Our robot arm shows its state by a ring of coloured lamps at the foot. Please design the cover that spreads their light all round and keeps water out.

Heights count from the foot's ledge, radii from its axis. The ledge is flat out to R90, and the cover should lie flush with that. Inside the ledge, an O-ring of 2 mm cord sits on R86, from 0 to 2.5 mm, and above it a spigot of R87 ends at 3.5 mm. The lamp board spans R74.5 to R86 with its top at 8.1 mm, and its screw heads end at 11.1 mm. The cover goes on from above, over a flange of R73.

Above it, a steel clamp has a flat underside at 16.5 mm, out to R85.4. A rubber band presses down at 16 mm, between R86 and R88. People may knock the cover. We need 1,500 a year.

The cover has to glow evenly, take knocks and seal at both edges, so it is injection moulded in opal polycarbonate.

It is a ring with a skirt and a flat roof. The skirt is 2.5 mm thick and starts at R87.5 inside, which leaves 0.5 mm round the spigot and squeezes the 2 mm cord to 1.5 mm. A 0.5 mm chamfer leads it over the cord. Both sides of the skirt have 1° of draft.

The roof's underside is at 14 mm, 2.9 mm over the screw heads. Its hole of R74 passes the flange with 1 mm to spare. Outside R85 the roof ends at 16 mm, where the band's bead seals on it. Inside that it rises to 16.3 mm, only 0.2 mm under the clamp. The clamp therefore traps the cover, and it needs no screws or clips of its own.

CAD program (CadQuery, mm):

```python
"""Diffuser."""

import math
import cadquery as cq

LEAD_IN = 0.5
EDGE = 0.3

LARGE_SEAM_R = 90  # of the skin
LARGE_SEAM_RIDGE = 73  # radius of the flange's tip
CLAMP_PLAY = 0.5
LIGHT_HEIGHT = 16
DIFFUSER_WALL = 2.5


def tan(angle):
    return math.tan(math.radians(angle))


r, lean, under = LARGE_SEAM_R, LIGHT_HEIGHT * tan(1), LIGHT_HEIGHT - 2
bore, step, top = LARGE_SEAM_RIDGE + 1, r - 2 * DIFFUSER_WALL, LIGHT_HEIGHT + CLAMP_PLAY - 0.2
outside = [(r, 0), (r - lean, LIGHT_HEIGHT), (step, LIGHT_HEIGHT), (step - EDGE, top), (bore, top)]
inside = [(bore + 0.1, under), (r - DIFFUSER_WALL - lean, under), (r - DIFFUSER_WALL, 0)]

diffuser = (
    cq.Workplane("XZ")
    .polyline([*outside, *inside])
    .close()
    .revolve(360, (0, 0, 0), (0, 1, 0))
)

# lead-in at the foot of the wall
diffuser = diffuser.faces("<Z").edges(cq.selectors.RadiusNthSelector(0)).chamfer(LEAD_IN)

# inner corner between the wall and the underside
diffuser = (
    diffuser.faces("%PLANE")
    .faces(">Z[1]")
    .edges(cq.selectors.RadiusNthSelector(-1))
    .fillet(1)
)

result = diffuser
```
